Floor plate of a 3 lb combat robot, above its spinning blade; 100 a year, as light as possible. Coordinates in mm: x back from the front axle, y from the centre line.
- Weapon post: 14.97 spigot, 2.3 long with a 0.4 chamfer at its end, at (-17.5, 0); 5.4 kN sideways.
- M3 screws into metal posts: (-11, ±55.5), (23, 0).
- M3 screws into printed pieces: x 29, 62.5, 93, 109 at y ±65.5; (108, 0 and ±34.5).
- M3 screws through printed walls into metal axles: (0, ±66).
- A 28 mm motor bell turns through it at (3.75, -36.8).
- Side walls span y 61 to 71. Their 12 mm lugs pass at x 43.5 and 81.5, their ears behind x 114.5. Walls end at x 118.
- Air holes: 4.5 mm, 2 x 4 at 8 pitch, around (62.5, ±41).
- Lock hook: 3 mm wire at (-18.6, 33.2), 220 N.
- An 8 mm pin lifts out at (-34.9, 47.9).
- A plastic floor lies on top. The battery covers x 79 to 104, y ±38.

The post's push governs. On a 15 mm hole, 5.4 kN over the spigot's 1.9 mm of full diameter is about 190 MPa, so I use 2.5 mm 7075-T6, which yields near 500. The plate is flat, so it is laser-cut. Only the post's hole is reamed, because it locates the weapon.

The front runs to a rounded point. That leaves 8.7 mm of metal around the post's hole and keeps the sloping edge clear of the lifting pin. The hook gets a 3.4 mm hole with 3.2 mm of metal to the edge.

Screws into metal posts have 3.4 mm holes. The others have 3.6 mm, since inserts and printed walls scatter more. Edge notches leave 0.3 mm around the lugs and ears, and a 31 mm hole clears the motor bell by 1.5 mm.

Thirty-eight 11 mm holes take out about 25 g. The plastic floor closes them, and none lies under the battery.

The part in CadQuery (millimetres):

```python
"""Lower plate."""

import math
import cadquery as cq

WHEELBASE = 125
MID = WHEELBASE / 2
PLATE_T = 2.5
HALF_W = 71
NOSE_X, NOSE_R, SHOULDER_X = -34.5, 16, -11.5
TAIL_X = 118
PLAY = 0.3  # around the side walls' lugs and ears
M3_HOLE = 3.4
M3_WIDE = 3.6
POSTS = [(-11, -55.5), (-11, 55.5), (23, 0)]
FRONT_SCREW_X = (-6, 29)
SCREW_Y = 65.5
TAIL_SCREWS = [(108, y) for y in (-34.5, 0, 34.5)]
WALL_FOOT = [(x, SCREW_Y) for x in (FRONT_SCREW_X[1], MID, 93, 109)]  # screws from below, two of them by the rear axle's ear
LIGHTENING_D, LIGHTENING_PITCH = 11, 13  # holes in the lower plate, closed by the plastic floor and clear of the battery
LIGHTENING = [((29, 32.5), (3, 4)), ((35.5, -39), (2, 3)), ((29, -13), (3, 1)), ((61.5, 0), (2, 3)), ((93, -50), (3, 1)), ((93, 50), (3, 1)),
              ((42, 0), (1, 1)), ((109.5, -17.5), (1, 2)), ((109.5, 17.5), (1, 2))]  # middle and count of each field
WALL_Y = 61  # inner face
WALL_T = HALF_W - WALL_Y
EAR_R = 31
EAR_X = 114.5
TIE_X = (MID - 19, MID + 19)
LUG_AF = 12
CROSS_Y = 66  # the cross screw that pins an axle in its wall
BLADE_X, BLADE_TURN = -17.5, 230
LOCK_R = 51
LOCK_HOLES = 3
CENTRES, MOTOR_TURN = 42.5, -60
MOTOR_XY = (BLADE_X + CENTRES * math.cos(math.radians(MOTOR_TURN)), CENTRES * math.sin(math.radians(MOTOR_TURN)))
SPIGOT_HOLE = 15
CAN_HOLE = 31
BAR_TURN = -42
HOOK_REACH = 22
HOOK_HOLE_D = 3.4
VENT_D, VENT_PITCH, INLET_Y, INLETS = 4.5, 8, 41, (2, 4)  # air comes in under each gearmotor


def polar(r, degrees):
    return r * math.cos(math.radians(degrees)), r * math.sin(math.radians(degrees))


def both_sides(points):
    return [(x, side * y) for side in (-1, 1) for x, y in points]


def plate_outline(end):
    """The pointed outline of the plates, from the nose back to x = end."""
    return (
        cq.Workplane("XY")
        .polyline([(NOSE_X, 0), (SHOULDER_X, -HALF_W), (end, -HALF_W), (end, HALF_W), (SHOULDER_X, HALF_W)])
        .close()
        .extrude(PLATE_T)
        .edges("|Z and <X").fillet(NOSE_R)
        .edges("|Z and (>Y or <Y)").fillet(1)
    )


def edge_notches(xs, length):
    """Notches in both long edges of a plate, for the side walls' lugs and ears."""
    return (
        cq.Workplane("XY")
        .pushPoints(both_sides([(x, HALF_W) for x in xs]))
        .box(length + 2 * PLAY, 2 * (WALL_T + PLAY), PLATE_T, centered=(True, True, False))
        .edges("|Z").fillet(0.5)
    )


def hole_field(plate, middle, pitch, counts, diameter):
    """A grid of through holes around its middle."""
    return plate.faces(">Z").workplane(origin=(*middle, 0)).rarray(pitch, pitch, *counts).hole(diameter)


PIN_X, PIN_Y = polar(LOCK_R, BLADE_TURN - 360 / LOCK_HOLES)
HOOK_X, HOOK_Y = polar(HOOK_REACH, BAR_TURN)
HOOK_XY = (BLADE_X + PIN_X + HOOK_X, PIN_Y + HOOK_Y)

plate = (
    plate_outline(TAIL_X)
    .cut(edge_notches(TIE_X, LUG_AF))
    .cut(edge_notches([EAR_X + EAR_R / 2], EAR_R))
    .faces(">Z").workplane(origin=(0, 0, 0))
    .pushPoints(POSTS).hole(M3_HOLE)
    .pushPoints(TAIL_SCREWS + both_sides(WALL_FOOT + [(0, CROSS_Y)])).hole(M3_WIDE)
    .pushPoints([(BLADE_X, 0)]).hole(SPIGOT_HOLE)
    .pushPoints([HOOK_XY]).hole(HOOK_HOLE_D)  # for the safety pin's hook
    .pushPoints([MOTOR_XY]).hole(CAN_HOLE)  # the weapon motor's bell passes through
)
for middle, counts in LIGHTENING:
    plate = hole_field(plate, middle, LIGHTENING_PITCH, counts, LIGHTENING_D)
# air inlets; the plastic floor on top has the same holes
for middle in both_sides([(MID, INLET_Y)]):
    plate = hole_field(plate, middle, VENT_PITCH, INLETS, VENT_D)

result = plate
```
